Between a grinder's motor and its cup sits a part that carries the upper 608 bearing (22 x 7 mm, from z = -0.5 to 6.5, with z = 0 at the housing's top face) and a pressed-in shaft seal, 22 x 4 mm, ending at z = 12. The housing below is 84 mm across, and its four inner bosses offer a 64 mm bore, 2.5 mm deep, and M4 threads at radius 36 mm; the steel cup seats at z = 12 with four M4 screws at radius 23.5 mm, over a 66 mm sponge gasket to be squeezed from 2 to 1.4 mm. A 57 mm fan reaches up to z = 0, but only to z = -4.5 inside radius 16.5 mm, and blows out beneath the part through openings under 4 mm, lifting puts 100 N through the joint, no powder may pass, the bearing seat gets hot, and 20,000 are needed yearly.

I choose a die casting in A380, shaped like a hat with a 3 mm crown and a 4 mm brim, then turned and bored at its fits.

Four lugs, 12 mm wide, stand on the housing and hold the flange 3.5 mm above it. The gap between them is the air outlet and stays under the finger limit. Spigot segments on the lugs fit the 64 mm bore with 0.04 mm of play.

The 29 mm hub holds bearing and seal on one axis. A circlip groove 1.1 mm wide traps the bearing against a shoulder. Hot aluminium grows away from the steel ring, so a second groove takes an O-ring that stops it creeping.

The cup rests on the hub and on four 8 mm pads, 1.4 mm above the deck, which sets the gasket's squeeze. The pads are tapped 7.9 mm deep and stay blind, so no powder can follow a screw into the motor.

The part in CadQuery (millimetres):

```python
"""End shield."""

import cadquery as cq

M4_CLEAR = 4.5
TAP_DRILL = {3: 2.5, 4: 3.3}
DRAFT, BOSS_D, STOCK = 2, 8, 0.5  # die castings: draft, screw bosses, stock on machined faces
BREAK = 0.5  # chamfer at fits
LUG_SCREW_R, SPIGOT_D, SPIGOT_H, SPIGOT_PLAY = 36, 64, 2, 0.04
UPPER_BEARING = (8, 12.5, 22, 7)
SHIELD_R, SHIELD_H, FLANGE_Z, FLANGE_T, DECK_R, DECK_Z, LUG_W = 42.5, 12, 3.5, 4, 33, 10.6, 12
SHIELD_WALL, SHIELD_HUB_D, SHIELD_HUB_Z, SHIELD_HOLE, BEARING_Z, LUG_SEAT_Z = 3, 29, -3.2, 18, -0.5, 5.5
CIRCLIP_D = 23
CIRCLIP_GROOVE = 1.1
ORING_Z = 3
ORING_GROOVE_D = 24.4
ORING_GROOVE_W = 2
CUP_SCREW_R = 23.5
CUP_PAD_Z, CUP_TAP, CUP_DRILL = 1.2, 7.9, 9  # blind, so that no powder reaches the motor
SHAFT_SEAL_D, SHAFT_SEAL_H, SHAFT_SEAL_FIT = 22, 4, 0.04  # seat of a 12 x 22 x 4 lip seal, which rubs at 18 m/s
UPPER_FIT = 0.01
LUG_PLACES = cq.Workplane("XY").polarArray(LUG_SCREW_R, 45, 360, 4)
CUP_PLACES = cq.Workplane("XY").polarArray(CUP_SCREW_R, 0, 360, 4)


def section(points, corners=()):
    """Half section (radius, height) for a revolve; corners: (index of a point, fillet radius)."""
    sketch = cq.Sketch().polygon([*points, points[0]])
    for index, radius in corners:
        corner = cq.selectors.NearestToPointSelector((*points[index], 0))
        sketch = sketch.reset().vertices(corner).fillet(radius)
    return sketch.reset()


def turned(points, corners=()):
    return cq.Workplane("XZ").placeSketch(section(points, corners)).revolve(360, (0, 0, 0), (0, 1, 0))


def tapped(thread, tap_depth, drill_depth):
    """The room of a blind tapped hole, down from z = 0."""
    core = TAP_DRILL[thread] / 2
    return turned([(0, 0), (thread / 2, 0), (thread / 2, -tap_depth), (core, -tap_depth), (core, -drill_depth), (0, -drill_depth - 0.6 * core)])


def shield_casting():
    rim, inside, top, flange = SHIELD_R + STOCK, DECK_R - SHIELD_WALL, SHIELD_H + STOCK, FLANGE_Z + FLANGE_T
    hub, seat, shoulder = SHIELD_HUB_D / 2, UPPER_BEARING[2] / 2 - STOCK, BEARING_Z + UPPER_BEARING[3] - STOCK
    under, hole, spigot = DECK_Z - SHIELD_WALL, SHIELD_HOLE / 2, SPIGOT_D / 2 + STOCK
    seal, floor = SHAFT_SEAL_D / 2 - STOCK, SHIELD_H - SHAFT_SEAL_H + STOCK
    lugs = cq.Workplane("XY", origin=(0, 0, FLANGE_Z)).placeSketch(
        cq.Sketch().parray(LUG_SCREW_R + 2, 45, 360, 4).rect(16, LUG_W).reset()
    )
    envelope = turned([(inside + 0.5, -SPIGOT_H), (spigot, -SPIGOT_H), (spigot + 0.1, -STOCK), (rim - 0.15, -STOCK), (rim, FLANGE_Z), (rim - 0.15, flange),
                       (rim - 0.25, DECK_Z), (inside + 0.5, DECK_Z), (inside + 0.2, FLANGE_Z)])
    body = turned([(rim, FLANGE_Z), (rim - 0.15, flange), (DECK_R + 0.1, flange), (DECK_R, DECK_Z), (hub, DECK_Z), (hub - 0.1, top), (seal + 0.1, top),
                   (seal - 0.1, floor), (hole + 0.1, floor), (hole, shoulder), (seat - 0.2, shoulder), (seat + 0.2, SHIELD_HUB_Z), (hub - 0.6, SHIELD_HUB_Z),
                   (hub - 0.3, under), (inside, under), (inside + 0.2, FLANGE_Z)], [(2, 0.8), (4, 0.6), (7, 0.6), (10, 0.6), (13, 1), (14, 1)])
    pad = turned([(0, CUP_PAD_Z), (BOSS_D / 2, CUP_PAD_Z), (BOSS_D / 2 + 0.25, DECK_Z - 1), (BOSS_D / 2, top), (0, top)])
    bolt_hole = turned([(0, -SPIGOT_H), (M4_CLEAR / 2, -SPIGOT_H), (M4_CLEAR / 2 + 0.3, LUG_SEAT_Z), (3.75, LUG_SEAT_Z), (4, DECK_Z), (0, DECK_Z)])
    return (
        lugs.extrude(DECK_Z - FLANGE_Z, taper=DRAFT)
        .union(lugs.extrude(-FLANGE_Z - SPIGOT_H, taper=DRAFT))
        .intersect(envelope)
        .union(body)
        .union(CUP_PLACES.eachpoint(pad.val()))
        # feet of the pads, above and below the deck
        .edges("%CIRCLE")
        .filter(lambda e: BOSS_D / 2 + 0.1 < e.radius() < BOSS_D / 2 + 0.24)
        .fillet(0.6)
        .cut(LUG_PLACES.eachpoint(bolt_hole.val()))
    )


spigot, seat, seal = (SPIGOT_D - SPIGOT_PLAY) / 2, (UPPER_BEARING[2] - UPPER_FIT) / 2, (SHAFT_SEAL_D - SHAFT_SEAL_FIT) / 2
groove, shoulder, floor = BEARING_Z - CIRCLIP_GROOVE, BEARING_Z + UPPER_BEARING[3], SHIELD_H - SHAFT_SEAL_H
shield = shield_casting()
shield = shield.intersect(turned([(0, SHIELD_HUB_Z), (spigot, SHIELD_HUB_Z), (spigot, 0), (SHIELD_R, 0), (SHIELD_R, SHIELD_H), (0, SHIELD_H)]))
shield = shield.cut(turned([(0, SHIELD_HUB_Z), (seat + BREAK, SHIELD_HUB_Z), (seat, SHIELD_HUB_Z + BREAK), (seat, groove), (CIRCLIP_D / 2, groove), (CIRCLIP_D / 2, BEARING_Z),
                            (seat, BEARING_Z), (seat, shoulder), (0, shoulder)]))  # seat of the 608 bearing
shield = shield.cut(cq.Workplane("XY", origin=(0, 0, ORING_Z)).cylinder(ORING_GROOVE_W, ORING_GROOVE_D / 2))
shield = shield.cut(turned([(0, floor), (seal, floor), (seal, SHIELD_H - BREAK), (seal + BREAK, SHIELD_H), (0, SHIELD_H)]))
shield = shield.cut(CUP_PLACES.eachpoint(tapped(4, CUP_TAP, CUP_DRILL).translate((0, 0, SHIELD_H)).val()))

result = shield
```
